A skid hangs below the floor plate of a street robot and takes the blow when it grounds. Two legs, 66 mm apart along the skid, hold it at its distance. Design the leg.

Measured from the plate's underside, the seat on the skid lies 20.5 mm down. The skid is a 16 mm round bar; its seat has room for a diameter of 16, but the flat is only 11.6 mm wide across the bar. One M5 screw runs up through skid, leg and plate into the frame and clamps all of them.

The worst case is 200 N upward, acting 73 mm to one side of the legs' common line and shared by both. Road water and salt reach it. Yearly need: 40.

With a through screw already there, the leg only has to be a stiff spacer: a turned 6061-T6 bar, 20.5 mm long, with a 5.5 mm hole from end to end. It needs no thread of its own.

The side load decides the diameter. Each leg takes 200 x 73/2 = 7.3 N m. A slim sleeve would rock on its ends, so I use 15 mm, which nearly fills the 16 mm seat. The stress is then 7,300 x 7.5/2,440 = 22 MPa.

At the skid the contact is only 11.6 mm wide. With less clamp than 7.3/0.0058 = 1.3 kN the skid would tip over the edge of its flat. To keep the joint closed right across takes more: the contact has 118 mm2 and a section modulus of 231 mm3, so the screw must clamp with at least 7,300 x 118/231 = 3.7 kN. An M5 manages that when tightened to about 3.7 x 0.2 x 5 = 3.7 N m. Both ends are faced square and chamfered 0.5 mm outside, because they set the skid's height and angle.

CAD program (CadQuery, mm):

```python
"""Guard leg. It stands on the skid's seat at z = 0; the plate's underside lies at z = LEG_L."""

import cadquery as cq

CLEAR = {3: 3.4, 4: 4.5, 5: 5.5, 6: 6.6, 8: 9}
EDGE = 0.5
BASE_Z = 90
BASE_T = 6
UNDER_Z = BASE_Z - BASE_T
SKID_Z = 58
HOOP_D = 15

SKID_SEAT = 5.5
LEG_L = UNDER_Z - SKID_Z - SKID_SEAT

leg = (
    cq.Workplane("XY")
    .circle(HOOP_D / 2)
    .extrude(LEG_L)
    .edges("%CIRCLE")
    .chamfer(EDGE)
    .faces(">Z")
    .workplane(origin=(0, 0, LEG_L))
    .hole(CLEAR[5])
)

result = leg
```
